A thin steel band covers a linear axis and is held in a slot at each end. This part lies on the band in the slot and spreads the pressure of two set screws.

- The band is 89 wide and 0.1 thick, and lies on the slot's floor.
- Both slots are 2 high. One has a flat floor 90 wide and is 9.5 deep; the other is 9 deep and open at its sides.
- M4 set screws press from above. They stand 80 apart in the first slot and 65 apart in the second, 5.5 and 3.5 from the mouth.
- It is pushed in from the mouth, after the band.
- The band must not crease under the screws.
- The same part should serve both ends, 3000 a year in all.
- Dry indoor air.

Set screws alone would dent a band of 0.1, so a stiff flat bar goes between. I make it 1.5 thick: with the band that is 1.6 in a slot of 2, and the 0.4 left lets it slide in easily.

It is 88 long, so it covers almost the whole width of the band, and both screw distances fall well inside its length. A bar this thin grips the band only within a few millimetres of each screw; between the screws it just lies on it. At 8 wide it goes fully into either slot and lies under the screws in both. It has no holes or marks, so it has no wrong way round and one part serves both ends.

Stainless 304 needs no coating, which the screws would scratch through. The plate is laser cut with corners of radius 1 and then tumbled, because a burr would crease the band.

CAD program (CadQuery, mm):

```python
"""Clamp plate."""

import cadquery as cq

CLAMP_L = 88
CLAMP_W = 8
CLAMP_T = 1.5

result = (
    cq.Workplane("XY")
    .rect(CLAMP_W, CLAMP_L)
    .extrude(CLAMP_T)
    .edges("|Z")
    .fillet(1)
)
```
